Two eccentrics, one at each side of a toy's gearbox, move its legs. They need a common shaft that keeps them exactly opposite. Datum: the shaft's middle; x along it, in mm.

- Bearings: plain holes of 2.1 in the case walls, x = ±16 to ±19.
- Gear: pressed on, with a 1.95 bore from x = -10 to -5.5.
- Eccentrics: one moulding used twice, the second turned over. Each starts at x = ±19.2 and has a 1.95 bore whose shape may be matched to the shaft. They are pushed on last and must stop at the right depth without a gauge.
- Moving parts outside leave room up to x = ±25.6.
- Each eccentric has 1.25 throw and meets up to 13 N. Speed is 132 rpm.
- 100,000 a year, greased.

The 2.1 mm bearings settle the diameter: 2 mm, in cold-heading steel wire, cut to 50 mm with chamfered ends. That is a cheap blank and needs no turning.

What remains is the angle between the eccentrics. Each end gets a flat, 0.7 mm from the axis, starting 20.7 mm from the middle. Both flats face the same way, so they can be ground in one pass with many shafts side by side. Turning the second eccentric over then puts its throw opposite. The shoulder where each flat begins also stops the eccentric at its depth.

Strength is ample. Each end carries 13 N × 1.25 mm = 16 N mm to its eccentric; over 1.57 mm³ that is 10 MPa in torsion. The push, about 2.1 mm outside the case, adds about 35 MPa of bending.

The model, in FreeCAD:

```python
"""Crank shaft, drawn along z, which is the brief's x; its middle is at the origin."""

import FreeCAD as App
import Part
from FreeCAD import Vector

SIDES = (1, -1)  # left, right
SHAFT_D = 2
SHAFT_CHAMFER = 0.2
CASE_HALF = 19
CRANK_SHAFT_L = 50
ECCENTRIC_X = CASE_HALF + 0.2
FLAT_AT, FLAT_X = 0.7, ECCENTRIC_X + 1.5  # flats on the crank's ends set the eccentrics opposite, and their shoulders stop them


def shaft(length):
    made = Part.makeCylinder(SHAFT_D / 2, length, Vector(0, 0, -length / 2))
    ends = [e for e in made.Edges if isinstance(e.Curve, Part.Circle)]
    return made.makeChamfer(SHAFT_CHAMFER, ends)


crank = shaft(CRANK_SHAFT_L)
for side in SIDES:
    flat = Part.makeBox(SHAFT_D, 1, 10, Vector(-SHAFT_D / 2, FLAT_AT, side * (FLAT_X + 5) - 5))
    crank = crank.cut(flat)

result = crank
Part.show(result)
```
